Needed: 200 a year of a seal between the deck of an outdoor robot and the hatch over its battery.

- The deck's opening is 200 x 272 mm with 10 mm corner radii. The battery passes through it with 5 to 9 mm to spare on each side, so nothing may stand into it.
- The hatch is a flat aluminium plate, 228 x 300 x 3 mm, with 16 mm corner radii, centred on the opening.
- Eight M4 screws hold it, at (±107, ±95) and (±50, ±143) from the centre. Round each stands a steel ring, 8 mm across and 2 mm high, on which the hatch is drawn tight.
- Rain and hosed dust come from above; sun warms the deck. The hatch is opened for each battery change, and the seal must recover.
- The plate must not bow between its screws, which stand up to 190 mm apart.

With screws up to 190 mm apart, a firm rubber would lift the thin hatch between them. I choose soft closed-cell EPDM foam, which stands weather and carries no water through its cells.

The steel rings fix the closed gap at 2 mm. A 3 mm sheet is then squeezed by a third: enough to follow the coated plates, and little enough to spring back after each opening. The screws can't crush it further, however hard they are turned.

The frame fills the whole 14 mm lap between the opening and the hatch's edge, and ends flush with the opening, out of the battery's way. Its eight holes are 8 mm wide, to fit round the rings. On the middle of the band they leave 3 mm of foam on either side, so the seal runs unbroken past each screw.

It is laser-cut in one piece from sheet. There are no joints to leak, and no cutting die to pay for.

The model, in FreeCAD:

```python
"""Hatch gasket."""

import FreeCAD as App
import Part
from FreeCAD import Vector

GASKET_T = 3
STOP_D = {3: 6, 4: 8, 5: 10}


def both(*spots):
    """The spots and their mirror images across the first axis."""
    return [(u, way * v) for u, v in spots for way in (1, -1)]


def corners(u, v):
    return both((u, v), (-u, v))


HATCH_L, HATCH_W, HATCH_LAP = 228, 300, 14  # the battery passes through it
HATCH_SCREWS = [*corners((HATCH_L - HATCH_LAP) / 2, 95), *corners(50, (HATCH_W - HATCH_LAP) / 2)]


def drill(shape, d, start, end, spots):
    rods = [Part.makeCylinder(d / 2, end - start, Vector(u, v, start)) for u, v in spots]
    return shape.cut(rods)


def rounded(length, width, radius, t):
    box = Part.makeBox(length, width, t, Vector(-length / 2, -width / 2, 0))
    upright = [e for e in box.Edges if e.BoundBox.ZLength > t / 2]
    return box.makeFillet(radius, upright)


def hatch_opening(t):
    return rounded(HATCH_L - 2 * HATCH_LAP, HATCH_W - 2 * HATCH_LAP, 10, t)


gasket = rounded(HATCH_L, HATCH_W, 16, GASKET_T)
gasket = gasket.cut(hatch_opening(GASKET_T))
gasket = drill(gasket, STOP_D[4], 0, GASKET_T, HATCH_SCREWS)

result = gasket
Part.show(result)
```
